When the fire door of a traditional-looking pellet stove is opened, ash and embers fall out, and this visible part below the door must catch them and finish the foot of the stove's front. It fits on the front of a steel base plate 624 mm wide and 6.35 mm thick; from the middle of that plate's front top edge, M6 threads lie 200 mm to each side and 17 mm back, leg bosses 15 mm across stand 315.5 mm to each side and 3.5 mm forward, M8 leg nuts sit 276 mm to each side and 12 mm back, and a swinging front passes 19.6 mm above. It may reach 130 mm forward, carries only its own weight and the ash, and 2,000 are needed a year.

A curved, moulded shelf that takes embers suits grey iron: sand-cast, parted at its rim, jig-drilled and painted.

The shelf reaches 105 mm in front of the base plate. Its hollow is 6.6 mm deep with sides sloped at 25 degrees, so ash brushes out and the pattern draws easily; about 7 mm of iron remains beneath. Behind the shelf a plinth rises to 15.6 mm above the plate, which leaves 4 mm under the swinging front.

A rebate underneath drops over the plate's front edge with 1 mm of play and brings the holes near their threads from front to back. The bolts, with 0.3 mm of play all round, then locate the casting; sideways they alone do so, as the slots for the leg bosses cut away the rebate's ends. Two lugs reach back over the plate, with 6.6 mm holes for the M6 bolts. Slots 20 mm wide clear the leg bosses and nuts, so the lip can go on after the legs. The foundry sets its risers on the plinth, where the front hides the ground stubs.

CAD program (CadQuery, mm):

```python
"""Ash lip. The middle of the base plate's front top edge lies at (0, -203, 209.35); -Y is forward and Z is up."""

from math import atan2, cos, hypot, radians, sin, sqrt, tan
import cadquery as cq

P6 = 6.35
CLEAR = {3: 3.4, 4: 4.5, 5: 5.5, 6: 6.6, 8: 9}
BODY_X, BODY_Y, SEAM_Y = 326, 217, 190.5
BASE_Z = 203
PLINTH_Z = 225
FACE_BOW = (304, 15, -4)
LIP_X, LIP_Y, LIP_BOW, LIP_Z, PLINTH_OUT = 250, -308, 16, 217, 7
LEG_CORNER = (322, 213)
LEG_BOLT = (-48, 17)
LEG_PIVOT = 6.5
PIVOT = (LEG_PIVOT - LEG_CORNER[0], LEG_PIVOT - LEG_CORNER[1])
FLOOR_Z = BASE_Z + P6
BASE_X, BASE_Y = 312, 203
BOTH = (-1, 1)


def leg_bolt(i, j, side):
    """Where a leg's bolt stands in plan."""
    turn = atan2(j, i)
    x, y = LEG_BOLT[0], side * LEG_BOLT[1]
    return (
        i * LEG_CORNER[0] + x * cos(turn) - y * sin(turn),
        j * LEG_CORNER[1] + x * sin(turn) + y * cos(turn),
    )


LEG_BOLTS = [leg_bolt(i, j, side) for j in BOTH for i in BOTH for side in BOTH]
LIP_BOLTS = [(i * 200, -186) for i in BOTH]
LIP_BOLT_Z = BASE_Z + 16


def bow(x, y, depth):
    """Radius and centre height of the arc from (-x, y) to (x, y), bowed forward by depth."""
    r = (x**2 + depth**2) / (2 * depth)
    return r, y - depth + r


def meet(a, m, r, c):
    """Where the line x = a + m * y crosses the front of a bow."""
    k = a * m - c
    y = (-k - sqrt(k**2 - (1 + m**2) * (a**2 + c**2 - r**2))) / (1 + m**2)
    return a + m * y, y


def tapered(outline, height, draft):
    """An outline on z = 0, drawn up or down with draft."""
    end = outline(abs(height) * tan(radians(draft))).moved(cq.Location((0, 0, height)))
    return cq.Workplane(obj=cq.Solid.makeLoft([outline(0), end], True))


def plinth_outline(inset, draw):
    """The plinth's outline, with all its walls drawn in."""
    x, y = BODY_X + PLINTH_OUT - inset, -BODY_Y - PLINTH_OUT + inset
    r, c = bow(x, y, FACE_BOW[1])
    r -= draw
    x, y = meet(x - draw, 0, r, c)
    back = -SEAM_Y - 1.5 - inset - draw
    return (
        cq.Workplane()
        .moveTo(-x, y)
        .threePointArc((0, c - r), (x, y))
        .lineTo(x, back)
        .lineTo(-x, back)
        .close()
        .val()
    )


def plan(draw):
    """The lip's outline, with all its walls drawn in."""
    x, y = BODY_X + PLINTH_OUT, -BODY_Y - PLINTH_OUT
    r, c = bow(LIP_X, LIP_Y + LIP_BOW, LIP_BOW)
    r -= draw
    # sides of the shelf: x = a + m * y; shoulders: y = b + n * x
    m = 5 / (y - 7 - LIP_Y - LIP_BOW)
    a = LIP_X - m * (LIP_Y + LIP_BOW) - draw * hypot(1, m)
    n = 7 / (x - LIP_X - 5)
    b = y - n * x + draw * hypot(1, n)
    front = meet(a, m, r, c)
    inner_x = (a + m * b) / (1 - m * n)
    inner = (inner_x, b + n * inner_x)
    end = x - draw
    back = -SEAM_Y - 1.5 - draw
    wire = (
        cq.Workplane()
        .moveTo(-front[0], front[1])
        .threePointArc((0, c - r), front)
        .lineTo(*inner)
        .lineTo(end, b + n * end)
        .lineTo(end, back)
        .lineTo(-end, back)
        .lineTo(-end, b + n * end)
        .lineTo(-inner[0], inner[1])
        .close()
        .val()
    )
    wire = wire.fillet2D(22 - draw, [v for v in wire.Vertices() if v.Y < -260])
    return wire.fillet2D(22 + draw, [v for v in wire.Vertices() if v.Y > -240 and abs(v.X) < LIP_X + 10])


def tray(draw):
    """The tray's outline, between the shelf's rim and the plinth, with all its walls drawn in."""
    x, y = LIP_X - 13, LIP_Y + 13 + LIP_BOW
    r, c = bow(x, y, LIP_BOW)
    r -= draw
    back_r, back_c = bow(BODY_X + PLINTH_OUT + 5, -BODY_Y - PLINTH_OUT - 5, FACE_BOW[1])
    back_r += draw
    m = 6 / (-BODY_Y - y)
    a = x - m * y - draw * hypot(1, m)
    front = meet(a, m, r, c)
    back = meet(a, m, back_r, back_c)
    wire = (
        cq.Workplane()
        .moveTo(-front[0], front[1])
        .threePointArc((0, c - r), front)
        .lineTo(*back)
        .threePointArc((0, back_c - back_r), (-back[0], back[1]))
        .close()
        .val()
    )
    return wire.fillet2D(20 - 13 - draw, [v for v in wire.Vertices() if v.Y < -260])


drilled = True

lip = tapered(plan, LIP_Z - FLOOR_Z, 20).union(tapered(plan, -P6, 5)).translate((0, 0, FLOOR_Z))

# rebate for the base
spread = 2 * P6 * tan(radians(2))
rebate = (
    cq.Workplane(origin=(0, 0, BASE_Z))
    .rect(2 * BASE_X + 2 + spread, 2 * BASE_Y + 2 + spread)
    .extrude(P6, taper=2)
)
lip = lip.cut(rebate)

plinth = tapered(lambda draw: plinth_outline(3, draw), PLINTH_Z - LIP_Z, 2)
hollow = tapered(lambda draw: plinth_outline(9, draw), PLINTH_Z - LIP_Z, -2)
lip = lip.union(plinth.translate((0, 0, LIP_Z))).cut(hollow.translate((0, 16, LIP_Z)))

# lugs
lug_plan = (
    cq.Sketch()
    .push([(x, y - 5) for x, y in LIP_BOLTS])
    .rect(34, 36)
    .reset()
    .vertices()
    .fillet(8)
)
lugs = cq.Workplane(origin=(0, 0, FLOOR_Z)).placeSketch(lug_plan).extrude(LIP_BOLT_Z - FLOOR_Z, taper=3)
lip = lip.union(lugs)

lip = lip.cut(tapered(tray, LIP_Z - FLOOR_Z - 1, -25).translate((0, 0, FLOOR_Z + 1)))

# room for the legs' bosses and nuts
nuts = [(x, y) for x, y in LEG_BOLTS if y < -SEAM_Y]
spread = 2 * 30 * tan(radians(2))
room = (
    cq.Workplane(origin=(0, 0, FLOOR_Z - 30))
    .pushPoints([(i * PIVOT[0], PIVOT[1] + 10) for i in BOTH] + [(x, y + 10) for x, y in nuts])
    .slot2D(40 + spread, 20 + spread, 90)
    .extrude(30, taper=2)
)
lip = lip.cut(room).cut(room.mirror("XY", (0, 0, FLOOR_Z)))

if drilled:
    holes = (
        cq.Workplane(origin=(0, 0, LIP_BOLT_Z - 12))
        .pushPoints(LIP_BOLTS)
        .circle(CLEAR[6] / 2)
        .extrude(12)
    )
    lip = lip.cut(holes)

result = lip
```
